An idler wheel on a robot needs an axle that turns with it. All distances run along the axle from the middle of its carrier, outboard positive.

Two bronze bushes with 4.8 mm bores support it, from 11 to 17 mm and from −11 to −17 mm. Outboard, a hub with a 4.8 mm bore occupies 42.5 to 52 mm, with an M4 set screw at 47.25 mm. The wheel's web, with an 8 mm centre hole, follows to 56 mm. Inboard, a collar from −17.25 to −24.25 mm stops the axle from pulling out, also by an M4 set screw.

The wheel's load is up to 25 N at 43.5 mm, with 10 N sideways at the floor, 51 mm below the axle, at up to 150 rpm. Hub and collar must come off again after their screws have been tightened. The bushes run dry in normal room air. 40 a year.

I start from ground 3/16 inch rod, 4.76 mm, which runs in a 4.8 mm bore without any work on its surface. Stainless 303 machines easily and does not rust in the bushes.

Bending is worst at the outer bush. From the middle of the carrier's wall the lever is about 28.5 mm, so the wheel gives 25 × 28.5 + 10 × 51 = 1,220 N·mm. Over a modulus of 10.6 mm³ that is 115 MPa. The axle turns under this load, so the stress reverses at every turn and fatigue sets the limit, not yield. Smooth 303 stands about 240 MPa in reversed bending, twice what it gets here.

Two flats, 8 mm long and 0.38 mm deep, lie under the set screws. The burr that a screw raises stays below the round surface, so hub and collar slide off again. Both flats end short of the bushes, which run on the full diameter.

The axle is 100 mm long. It ends 1 mm beyond the wheel's web, and its inner end runs on past the collar. Both ends are faced and chamfered 0.5 mm to enter the bores.

CAD program (FreeCAD, mm):

```python
"""Axle. z = 0 is the carrier's middle; one flat for the hub, one for the collar."""

import FreeCAD as App
import Part
from FreeCAD import Vector

CHANNEL = 32
HALF = CHANNEL / 2
HUB = 9.5
EDGE = 0.5  # lead-in and broken edge
IDLER_SEAT = 52  # from the carrier's middle to the wheel's web
AXLE_D, AXLE, AXLE_OUT, AXLE_FLAT, FLAT_LENGTH = 4.76, 100, 57, 2, 8  # 3/16 inch rod
BUSH_FLANGE = 1
END_PLAY = 0.25
COLLAR = 7
COLLAR_Z = -HALF - BUSH_FLANGE - END_PLAY - COLLAR / 2
AXLE_FLATS_Z = (COLLAR_Z - 1, IDLER_SEAT - HUB / 2)

piece = Part.makeCylinder(AXLE_D / 2, AXLE, Vector(0, 0, AXLE_OUT - AXLE))
piece = piece.makeChamfer(EDGE, [e for e in piece.Edges if isinstance(e.Curve, Part.Circle)])
for z in AXLE_FLATS_Z:
    corner = Vector(AXLE_FLAT, -AXLE_D / 2, z - FLAT_LENGTH / 2)
    piece = piece.cut(Part.makeBox(AXLE_D, AXLE_D, FLAT_LENGTH, corner))

result = piece
Part.show(result)
```
